One panel is to hold everything that looks or shines backwards on a sidewalk robot. It fills a 416 × 118 mm window, corners R27, in a 3 mm skin whose outer face is at x = -444. The window is centred at z = 420 above the floor; y is measured from the middle.

It is fixed to a sheet at x = -412, with M4 screws from the front at y = ±190, z = 352 and 488. That sheet is open over 380 × 96 mm behind the window.

It carries six ultrasonic sensors in rubber collars (22 mm bore, 30 mm seat) at z = 448: y = ±60 and ±120 looking straight back, ±180 turned 35° outward. A camera with an 18 mm lens and two screws 31 mm apart sits at y = 0, z = 448. Two light boards, 200 × 36 with screws 188 mm apart, lie at y = ±104, z = 394. The skin must come off without moving the sensors. Rain; 100 a year.

Nine devices at three different angles make a part that is all bosses, so I sinter it in PA12, standing on its end, and paint it dark.

The face is 410 × 112 mm and 3.5 mm thick. It lies 1 mm under the skin's surface with a 3 mm seam all round. A flange behind the window overlaps the skin's edge by 6 mm but stays 0.5 mm off it, so the skin lifts away and the panel stays.

Four 12 mm posts reach the sheet and hold M4 heat-set inserts. They stand above and below the window, and short arms tie them to the flange.

The four straight sensors sit in shallow bosses. The outer two get short tubes turned by 35°. Each light has a well 16 mm deep, with a ledge for its lens in front and its board screwed on behind. A raised ring surrounds the camera's lens.

The model, in build123d:

```python
"""Rear sensor panel, as it sits on the robot: x points forward, y = 0 is the middle, z = 0 is the floor"""

import math
from functools import cache
from build123d import *

HALF_W = 290
X_REAR = -444
X_SEAM = 150
X_FRONT = 422
NOSE_TAPER = 3
FRONT_BOW = 1400
FRONT_R = 95
REAR_R = 80
CREASE_R = 200
Z_SEAM = 545.5
SKIN = 3
GAP = 3
Z_RIM = Z_SEAM - GAP / 2
TAIL_W, TAIL_H, TAIL_Z = 410, 112, 420
BAR_L = 194
BAR_W = 46
BAR_DEPTH = 16
BAR_SCREWS = 94
Z_DECK = 238
SHEET = 3.04
REAR_X = -412
PILOT = 2.3
SONAR_BORE = 22
LENS_D = 18
CAMERA_EARS = 15.5
X, Y, Z = Vector(1, 0, 0), Vector(0, 1, 0), Vector(0, 0, 1)
BOTH = (-1, 1)
ORIGIN = Location()
CUT, KEEP = Mode.SUBTRACT, Mode.INTERSECT


def tan(degrees):
    return math.tan(math.radians(degrees))


def facing(point, normal, along=None):
    """A place whose z axis is the normal."""
    return Plane(point, x_dir=along, z_dir=normal).location


def raised(places, height):
    return [at * Pos(0, 0, height) for at in places]


def pattern(frame, points, z=0):
    return [frame * Pos(u, v, z) for u, v in points]


def on_tail(y, z, out=0, along=Z):
    return facing((X_REAR + 1 - out, y, z), -X, along)


TAIL_SONARS = [on_tail(y, 448, 1) for y in (-120, -60, 60, 120)]
CORNER_SONARS = [on_tail(side * 180, 448, 9) * Rot(-side * 35, 0, 0) for side in BOTH]
REAR_CAMERA = on_tail(0, 448, -11, Y)
TAIL_BARS = [on_tail(side * 104, 394, along=Y) for side in BOTH]
TAIL_SCREWS = [facing((REAR_X + SHEET, side * 190, z), X) for side in BOTH for z in (352, 488)]


def slab(xs, ys, zs, mode=Mode.ADD):
    with Locations(tuple(sum(span) / 2 for span in (xs, ys, zs))):
        Box(*(abs(b - a) for a, b in (xs, ys, zs)), mode=mode)


def rod(d, z0, z1, places=(ORIGIN,), mode=Mode.ADD):
    if places:
        with Locations(*raised(places, (z0 + z1) / 2)):
            Cylinder(d / 2, abs(z1 - z0), mode=mode)


def holes(places, d, depth):
    """Plain holes that go in from the places' faces."""
    rod(d, -depth, 0, places, CUT)


def outline(points, frame=Plane.XY):
    """A polygon; a third number rounds that corner."""
    with BuildSketch() as sketch:
        Polygon(*(p[:2] for p in points), align=None)
        for x, y, *radius in points:
            if radius:
                fillet(sketch.vertices().sort_by_distance((x, y, 0))[0], radius[0])
    return frame * sketch.sketch


def rounded(length, width, radius, at=ORIGIN):
    with BuildSketch() as sketch:
        if 2 * radius < min(length, width):
            RectangleRounded(length, width, radius)
        else:
            SlotOverall(max(length, width), min(length, width), rotation=0 if length > width else 90)
    return at * sketch.sketch


def pad(length, width, radius, z0, z1, places=(ORIGIN,), mode=Mode.ADD):
    """A rounded rectangle or slot between two heights."""
    for at in raised(places, min(z0, z1)):
        extrude(rounded(length, width, radius, at), abs(z1 - z0), dir=Plane(at).z_dir, mode=mode)


def turned(points):
    """An outline in radius and z, revolved."""
    with BuildPart() as part:
        revolve(outline(points, Plane.XZ), Axis.Z)
    return part.part


@cache
def plan(inset=0):
    """The body's outline from above."""
    y = HALF_W - 245 * tan(NOSE_TAPER)
    x = X_FRONT - FRONT_BOW + math.sqrt(FRONT_BOW**2 - y**2)
    with BuildSketch() as sketch:
        with BuildLine():
            Polyline((x, y), (X_SEAM, HALF_W), (X_REAR, HALF_W), (X_REAR, -HALF_W), (X_SEAM, -HALF_W), (x, -y))
            ThreePointArc((x, -y), (X_FRONT, 0), (x, y))
        make_face()
        for at, radius in ((x, FRONT_R), (X_SEAM, CREASE_R), (X_REAR, REAR_R)):
            fillet([v for v in sketch.vertices() if abs(v.X - at) < 0.01], radius)
        if inset:
            offset(amount=-inset)
    return sketch.sketch


def wall(outer, inner, zs):
    """A layer of the upright part of the skin, between two depths under its surface."""
    with BuildPart() as part:
        extrude(Pos(0, 0, zs[0]) * plan(outer), zs[1] - zs[0], dir=Z)
        extrude(Pos(0, 0, zs[0]) * plan(inner), zs[1] - zs[0], dir=Z, mode=CUT)
    return part.part


def tail_outline(grow=0):
    return rounded(TAIL_W + 2 * grow, TAIL_H + 2 * grow, 24 + grow, facing((X_REAR - 20, 0, TAIL_Z), X, Y))


def sonar_bosses(places):
    for at in places:
        with Locations(at):
            add(turned([(0, 0), (15, 0), (18, -5), (18, -8), (0, -8)]))
        rod(30, 0, 6, [at], CUT)
    holes(places, SONAR_BORE, 10)


def splayed_boss(at):
    """A short tube that turns a sonar on the rear panel out toward the robot's side."""
    with BuildPart() as tube:
        add(at * turned([(0, 0), (15, 0), (18, -5), (18, -32), (0, -32)]))
        slab((X_REAR + 4.5, 0), (-400, 400), (0, 700), CUT)
    add(tube.part)
    rod(30, -40, -8, [at], CUT)
    holes([at], SONAR_BORE, 10)


def camera_boss(at, depth, bezel=0):
    """A seat for a camera's flange, depth under the panel's face, and a raised ring round its lens."""
    pad(42, 24, 8, 0, depth - 1.5, [at])
    if bezel:
        with Locations(at):
            add(turned([(0, depth - 2), (bezel / 2, depth - 2), (bezel / 2, depth), (bezel / 2 - 5, 14), (0, 14)]))
    rod(LENS_D + 0.6, -1, 30, [at], CUT)
    rod(PILOT, 0, 7.5, pattern(at, [(-CAMERA_EARS, 0), (CAMERA_EARS, 0)]), CUT)


def light_boxes(places):
    """A well for each light bar: the diffuser lies in its mouth, the board on its back."""
    pad(BAR_L + 8, BAR_W + 4, 12, -BAR_DEPTH, -1.5, places)
    pad(BAR_L, BAR_W, BAR_W / 2, -4, 5, places, CUT)
    pad(BAR_L - 20, BAR_W - 16, BAR_W / 2 - 8, -BAR_DEPTH, 0, places, CUT)
    for at in places:
        rod(PILOT, -BAR_DEPTH, -BAR_DEPTH + 9, pattern(at, [(-BAR_SCREWS, 0), (BAR_SCREWS, 0)]), CUT)


def inserts(places):
    """Holes for M4 heat-set inserts."""
    holes(places, 5, 9.5)


def bezel_plate(shape, way):
    """A dark plate that fills a window of the skin, with a flange behind the window's edge."""
    with BuildPart() as flange:
        add(wall(SKIN + 0.5, SKIN + 3.5, (Z_DECK, Z_RIM)))
        extrude(shape(GAP + 6), 80, dir=way, mode=KEEP)
        extrude(shape(-6), 80, dir=way, mode=CUT)
    with BuildPart() as part:
        add(wall(1, 4.5, (Z_DECK, Z_RIM)))
        extrude(shape(), 80, dir=way, mode=KEEP)
        add(flange.part)
    return part.part


with BuildPart() as part:
    add(bezel_plate(tail_outline, X))
    posts = raised(TAIL_SCREWS, -SHEET)
    depth = REAR_X - X_REAR - SKIN - 0.5
    rod(12, -depth, 0, posts)
    for at in posts:
        up = math.copysign(1, at.position.Z - TAIL_Z)
        slab((X_REAR + SKIN + 0.5, X_REAR + SKIN + 7), (at.position.Y - 6, at.position.Y + 6), (at.position.Z, at.position.Z - up * 16))
    inserts(posts)
    light_boxes(TAIL_BARS)
    sonar_bosses(TAIL_SONARS)
    for at in CORNER_SONARS:
        splayed_boss(at)
    camera_boss(REAR_CAMERA, 11, 36)

result = part.part
```
